A cleaning robot wipes with a flat water tank under its tail. This is the tank's upper half. In mm: x to the tail from the body's centre, z from the floor.

The lower half is a flat floor that meets yours at z = 9.5. Inside your walls a locating tongue rises 1 mm from it, 1.65 to 2.85 in from the outline, with gaps from y = ±79.7 to ±82.1. The shared outline runs in an arc through (146, ±98) and (173, 0), tightens round (112, ±134) to (79, ±130), and closes over (69, ±117) and (66, ±103). Three outlets in the floor lie at x = 112, within 55 of the middle.

The robot's underside is flat at z = 18.3. It has two slots at (90, ±110), 6.6 by 3.1, whose outer faces are at y = ±110.9 and whose upper ends are at z = 28. The tank hangs from these. Full, it weighs 0.3 kg; the user pulls it off by hand with less than 50 N.

It must hold 90 ml, show its level, and take a silicone plug with a 15 mm flange, 1.4 thick, and a 10.6 neck. Output: 100,000 a year.

Seeing the level calls for a clear plastic, and the clips need one that bends without cracking, so the cover is moulded in polycarbonate and welded to the floor. Roof and walls are 1.5 mm thick, which leaves 7 mm of water depth.

Two clips rise from the roof. Each is 6 mm wide and 1.6 mm thick, and hooks about 0.7 mm over the slot's upper end. A sloped underside lets it go again at about 20 N per clip, with roughly 1.6 % strain.

To form the barbs, the mould's core passes through a hole in the roof beside each clip. Those holes open the flanks, so bulkheads at y = ±80 keep the water in the middle, above the outlets. That chamber holds 98 × 160 × 7 mm = 0.11 litre gross; it is filled tilted.

The filler hole is 10 mm, so it squeezes the plug's neck. A recess 1.6 mm deep sinks the flange, since only 0.3 mm is free above.

The model, in build123d:

```python
"""Tank cover."""

import math
from build123d import *

SIDES = (-1, 1)  # left, right
THIN = 1.8
DRAFT = 1.0
FINE = 0.5
TAIL_X = 173
TANK_X = 66
TANK_Z0 = 8
TANK_Z1 = 18
TANK_WALL = 1.5
WATER_Y = 80
FILLER = (90, -55)
TANK_HOOK = (90, 110)


def lengthwise(x, y=0, z=0):
    """A place whose z points to the tail, x to the right and y up."""
    return Plane(origin=(x, y, z), x_dir=(0, 1, 0), z_dir=(1, 0, 0)).location


def plan(points, r=0):
    """A closed outline; a point marked "arc" is the middle of an arc between its neighbours."""
    edges = []
    for k, point in enumerate(points):
        ahead = points[(k + 1) % len(points)]
        if len(ahead) == 3:
            edges.append(Edge.make_three_point_arc(point, ahead[:2], points[(k + 2) % len(points)]))
        elif len(point) == 2:
            edges.append(Edge.make_line(point, ahead))
    face = Face(Wire(edges))
    face = face if face.normal_at().Z > 0 else -face
    return face.fillet_2d(r, face.vertices()) if r else face


def rect(x0, x1, y0, y1, r=0):
    return plan([(x0, y0), (x1, y0), (x1, y1), (x0, y1)], r)


def grown(outline, by):
    with BuildSketch() as sketch:
        add(outline)
        offset(amount=by, kind=Kind.INTERSECTION)
    return sketch.face()


def prism(outline, z0, z1, lean=FINE):
    """An outline, true at z0 and extruded to z1; its sides lean in by the draft on the way."""
    way = Vector(0, 0, z1 - z0)
    solid = Solid.extrude(outline.moved(Pos(0, 0, z0)), way)
    if not lean:
        return solid
    sides = [face for face in solid.faces() if abs(face.normal_at().Z) < 0.5]
    return solid.draft(sides, Plane(origin=(0, 0, z0), z_dir=way), lean)


def block(x0, x1, y0, y1, z0, z1, lean=FINE, r=0):
    return prism(rect(x0, x1, y0, y1, r), z0, z1, lean)


def post(x, y, d, z0, z1, lean=FINE):
    """A round boss or core pin, d across at z0."""
    base, height = Plane(origin=(x, y, z0), z_dir=(0, 0, z1 - z0)), abs(z1 - z0)
    if not lean:
        return Solid.make_cylinder(d / 2, height, base)
    return Solid.make_cone(d / 2, d / 2 - height * math.tan(math.radians(lean)), height, base)


def along_x(outline, x0, x1, lean=0):
    """An outline of (y, z), extruded from x0 to x1."""
    return prism(outline, x0, x1, lean).moved(lengthwise(0))


def both(*solids):
    """Features of the right side, and their mirror images on the left."""
    return [*solids, *(solid.mirror(Plane.XZ) for solid in solids)]


def mop_outline(tail, flank, front, apron=None, tip=None):
    """The mop in plan: an arc round the tail that tightens into the two flanks."""
    tip = tip or (112, 134)
    with BuildSketch() as sketch:
        with BuildLine():
            back = ThreePointArc((flank[0], -flank[1]), (tail, 0), flank)
            for s in SIDES:
                start, way = (back @ 1, back % 1) if s > 0 else (back @ 0, -(back % 0))
                side = TangentArc(start, (tip[0], s * tip[1]), tangent=way)
                TangentArc(side @ 1, (front[0][0], s * front[0][1]), tangent=side % 1)
            corners = [*front, *(apron or ())]
            Polyline(*corners, *((x, -y) for x, y in corners[::-1]))
        make_face()
    return sketch.face()


APRON_Y = 103
TANK_PLAN = (TAIL_X, (146, 98), [(79, 130), (69, 117), (TANK_X, APRON_Y)])
BARB_Z = 28.65

seam, roof = TANK_Z0 + TANK_WALL, TANK_Z1 - TANK_WALL
hx, hy = TANK_HOOK
outline = mop_outline(*TANK_PLAN)
with BuildPart() as part:
    add(prism(outline, seam, TANK_Z1, DRAFT))
    fillet(part.faces().sort_by(Axis.Z)[-1].edges(), 0.6)
    add(prism(grown(outline, -TANK_WALL), seam - 1, roof, DRAFT), mode=Mode.SUBTRACT)
    # bulkheads of the water chamber; posts and ribs in the dry flanks
    inside = prism(grown(outline, -0.8), seam, TANK_Z1 - 0.5, 0)
    posts = ((79, 117), (91, 127), (104, 122))
    add([*both(block(60, 180, WATER_Y, WATER_Y + THIN, roof + 0.5, seam) & inside, *(post(x, y, 8, roof + 0.5, seam, DRAFT) for x, y in posts),
               block(113, 114.5, WATER_Y + 1, 126, roof + 0.5, seam + 1.5), block(73, 74.5, WATER_Y + 1, 112, roof + 0.5, seam + 1.5), post(135, 30, 3, roof + 0.5, seam)),
         post(*FILLER, 23, roof + 0.5, roof - 1.6, 5), post(*FILLER, 13, roof, roof - 4, DRAFT)])
    add([*both(*(post(x, y, 5.4, seam - 1, roof, DRAFT) for x, y in posts), block(hx - 3.3, hx + 3.3, hy + 0.7, hy + 3.2, roof - 1, TANK_Z1 + 1, 0)),
         post(*FILLER, 20, TANK_Z1 + 1, TANK_Z1 - 1.6, 3), post(*FILLER, 10, 10, 20, 0)], mode=Mode.SUBTRACT)
    hook = plan([(hy - 0.9, roof), (hy + 0.7, roof), (hy + 0.81, 27.9), (hy + 1.7, BARB_Z), (hy + 1.68, BARB_Z + 0.4), (hy + 0.4, 31.6), (hy - 0.6, 31.6)])
    add(both(along_x(hook, hx - 4, hx + 4) & block(hx - 3, hx + 3, hy - 5, hy + 5, roof, 32)))  # clips that let go at a pull of about 20 N

result = part.part
```
